This axle carries two free-running track idlers at the front of an underwater crawler, one on each side of a sliding arm. It does not turn.

Taking the track's middle as zero:

- The arm is a 45 mm square stainless tube with 3 mm walls, spanning -21.5 to +23.5 mm. A hole of 18.1 mm passes through both walls. The axle is fixed there for good.
- Each idler runs on plain bushes of 15 mm bore. With their flanges they occupy 27.0 to 45.5 mm on either side, and must keep a little end play.
- An M8 nut, 6.8 mm high, on a 3 mm washer of 8.4 mm bore retains each idler.

At full torque in reverse each idler loads the axle with 2.6 kN, centred 37.5 mm out. The axle lives in silty sea water, where zinc anodes on the chassis keep the crevices of its stainless steel from pitting. Eighty are needed a year.

The axle is turned from bright 304 bar, the arm's own metal, so it can be welded into the tube and passivated with it. Its middle is 18 mm, to fit the arm's holes.

Shoulders at 26.7 mm and journal ends at 45.8 mm leave 0.3 mm beside each bush flange. The nut tightens the washer against the journal's end, so it cannot pinch the idler. The journals are 14.9 mm, 0.1 mm under the bushes.

Bending at the shoulder is 2,600 × 10.8 / 325 = 86 MPa. At the arm's face, on the 18 mm section, it is 2,600 × 16 / 573 = 73 MPa. The shoulder's corner is sharp, so the first figure is a nominal one.

A 2 mm relief, 6.2 mm across, lets the M8 thread run out beneath the washer. The ends stand at 56.3 mm, just past the nuts.

CAD program (build123d, mm):

```python
"""Idler axle."""

import math
from build123d import *

IDLER_T = 19
IDLER_X = 28
IDLER_RECESS = (24, 2.5)
WHEEL_BUSH, BUSH_FLANGE = (15, 17), (23, 1)  # polymer, lubricated by the water
BUSH_PLAY = 0.1
END_PLAY = 0.3
IDLER_AXLE_D = 18
IDLER_STUD = 10.5


def chamfered(profile):
    """The corners of a closed profile; a third number breaks that corner by so much."""
    corners = []
    for before, (r, z, *size), after in zip(profile[-1:] + profile, profile, profile[1:] + profile[:1]):
        for other in (before, after) if size else ():
            run = math.dist((r, z), other[:2])
            corners.append((r + (other[0] - r) * size[0] / run, z + (other[1] - z) * size[0] / run))
        corners += [] if size else [(r, z)]
    return corners


def half_section(profile):
    """The face that turns about z into a round piece."""
    return Plane.XZ * Face(Wire.make_polygon(chamfered(profile)))


def both_ways(half):
    """An outline that is the same at both ends, from its upper half."""
    return [(r, -z, *size) for r, z, *size in half[::-1]] + half


WHEEL_JOURNAL_D = WHEEL_BUSH[0] - BUSH_PLAY
IDLER_FLOOR = IDLER_T - IDLER_RECESS[1]
IDLER_SHOULDER, IDLER_NUT_X = IDLER_X - BUSH_FLANGE[1] - END_PLAY, IDLER_X + IDLER_FLOOR + BUSH_FLANGE[1] + END_PLAY
STUD_RELIEF, STUD_RELIEF_D = (IDLER_NUT_X, IDLER_NUT_X + 2), 6.2
IDLER_AXLE = both_ways([(IDLER_AXLE_D / 2, IDLER_SHOULDER), (WHEEL_JOURNAL_D / 2, IDLER_SHOULDER), (WHEEL_JOURNAL_D / 2, STUD_RELIEF[0], 0.4),
                        *[(STUD_RELIEF_D / 2, z) for z in STUD_RELIEF], (8 / 2, STUD_RELIEF[1]), (8 / 2, IDLER_NUT_X + IDLER_STUD, 0.7), (0, IDLER_NUT_X + IDLER_STUD)])

with BuildPart() as axle:
    revolve(half_section(IDLER_AXLE), Axis.Z)

result = axle.part
```
